The steered drive wheel of a pallet truck hangs in a housing under a slewing bearing; this gear joins the two and turns them by ±110°. Heights count from the housing lid's top face. The lid offers six M8 threads below it on a 92 mm radius (±62°, ±118° and ±160°) and two 8 mm pins at ±90° on the same radius. The bearing's turning ring has a 115 mm bore, its underside at 20.5 mm, and eight M8 screws coming down on a 69.5 mm radius, at 22.5° and every 45° on; its fixed ring begins at 178 mm diameter. Two pinions of 20 teeth, module 2, stand 143 mm from the axis and reach from -1 to 17 mm. A 34 mm motor pinion must pass down the middle, and a 35 mm bearing cup 78 mm off the axis, at 0°, needs backing from above. Steering takes 232 N m rated and 457 N m peak, and the wheel pushes up with 7 kN. Yearly need: 400.

With 20-tooth pinions at 143 mm, the gear has 123 teeth and is 250 mm across. Rated torque puts 232 / 0.123 = 1.9 kN on a tooth, and a 16 mm face keeps the contact near 880 MPa by estimate. That is too much for soft steel over a long life.

42CrMo4 is therefore nitrided to 55 HRC after hobbing. Nitriding distorts a wide, flat ring little, so only the pilot needs grinding afterwards. Threads and pin holes are kept soft.

The middle rises 4.5 mm above the teeth in a 164 mm boss. Without that step the toothed rim would rub on the bearing's fixed ring. A 114.97 mm pilot above the boss centres the gear in the bearing.

The lid's screw heads sink into counterbores for the same clearance. The bore is 48 mm, and the flat underside closes and backs the bearing cup.

CAD program (FreeCAD, mm):

```python
"""Ring gear."""

import math
import FreeCAD as App
import Part
from FreeCAD import Vector


def sin(degrees):
    return math.sin(math.radians(degrees))


def cos(degrees):
    return math.cos(math.radians(degrees))


def tan(degrees):
    return math.tan(math.radians(degrees))


def polar(radius, degrees, z=0):
    return Vector(radius * cos(degrees), radius * sin(degrees), z)


SIDES = (-1, 1)
CLEAR = {3: 3.4, 4: 4.5, 5: 5.5, 6: 6.6, 8: 9, 10: 11, 12: 13.5}
DECK_Z = 337.5
DRIVE_PLATE = (370, 310, 15)
PLATE_Z = DECK_Z - DRIVE_PLATE[2]
SLEW = (115, 240, 28)
SLEW_INNER_R = 69.5
SLEW_RECESS = 3
SLEW_TOP = PLATE_Z + SLEW_RECESS
SLEW_Z, SLEW_ANGLES = SLEW_TOP - SLEW[2], [22.5 + 45 * k for k in range(8)]
STEER_MODULE = 2
RING_TEETH = 123
RING_Z = 277
RING_W = 16
LID_SCREWS = [polar(92, s * a) for s in SIDES for a in (62, 118, 160)]
LID_DOWELS = [polar(92, s * 90) for s in SIDES]  # a round pin places lid and ring gear, and a diamond pin clocks them
BACKLASH = 0.1


def section(*points):
    """The half section of a round piece through (diameter, z); a third number chamfers that corner."""
    corners = [Vector(p[0] / 2, 0, p[1]) for p in points]
    path = []
    for k, (p, corner) in enumerate(zip(points, corners)):
        near = (corners[k - 1], corners[(k + 1) % len(corners)])
        path += [corner + (n - corner).normalize() * p[2] for n in near] if len(p) > 2 else [corner]
    return Part.Face(Part.makePolygon(path + path[:1]))


def flank_points(module, teeth, shift=0, thin=BACKLASH, top=1):
    """An involute flank from its foot to the tip, as (radius, degrees from the tooth's middle)."""
    r = module * teeth / 2
    base, root, tip = r * cos(20), r - module * (1.25 - shift), r + module * (top + shift)
    half = (module * (math.pi / 2 + 2 * shift * tan(20)) - thin) / 2 / r + tan(20) - math.radians(20)
    foot = max(base, root + 0.25 * module)
    radii = [foot + (tip - foot) * (k / 4) ** 1.4 for k in range(5)]
    return root, [(q, math.degrees(half - math.tan(math.acos(base / q)) + math.acos(base / q))) for q in radii]


def spline(points):
    curve = Part.BSplineCurve()
    curve.interpolate(points)
    return curve.toShape()


def toothed(module, teeth, thin=BACKLASH, top=1):
    """The outline of a spur gear or a spline, with a tooth on +x."""
    root, side = flank_points(module, teeth, thin=thin, top=top)
    heel = min(side[0][1] + math.degrees(0.15 * module / root), 170 / teeth)
    edges = []
    for a in (360 * k / teeth for k in range(teeth)):
        rising, falling = ([polar(r, a + s * w) for r, w in side] for s in SIDES)
        edges += [Part.makeLine(polar(root, a - heel), rising[0]), spline(rising), Part.makeLine(rising[-1], falling[-1]),
                  spline(falling[::-1]), Part.makeLine(falling[0], polar(root, a + heel)),
                  Part.makeLine(polar(root, a + heel), polar(root, a + 360 / teeth - heel))]
    return Part.Face(Part.Wire(edges))


land = SLEW_Z - RING_Z
height = land + 4
gear = section((48, 0), (230, 0), (230, RING_W), (164, RING_W), (164, land), (SLEW[0] - 0.03, land),
               (SLEW[0] - 0.03, height, 0.7), (48, height)).revolve(Vector(0, 0, 0), Vector(0, 0, 1), 360)

teeth = toothed(STEER_MODULE, RING_TEETH).extrude(Vector(0, 0, RING_W))
teeth = teeth.cut(Part.makeCylinder(220 / 2, RING_W + 2, Vector(0, 0, -1)))
gear = gear.fuse(teeth).removeSplitter()

for p in [polar(SLEW_INNER_R, a) for a in SLEW_ANGLES] + LID_DOWELS:
    gear = gear.cut(Part.makeCylinder(4, height + 2, p - Vector(0, 0, 1)))
for p in LID_SCREWS:
    gear = gear.cut(Part.makeCylinder(CLEAR[8] / 2, RING_W + 2, p - Vector(0, 0, 1)))
    gear = gear.cut(Part.makeCylinder(7, 8.5 + 1, p + Vector(0, 0, RING_W - 8.5)))

result = gear
Part.show(result)
```
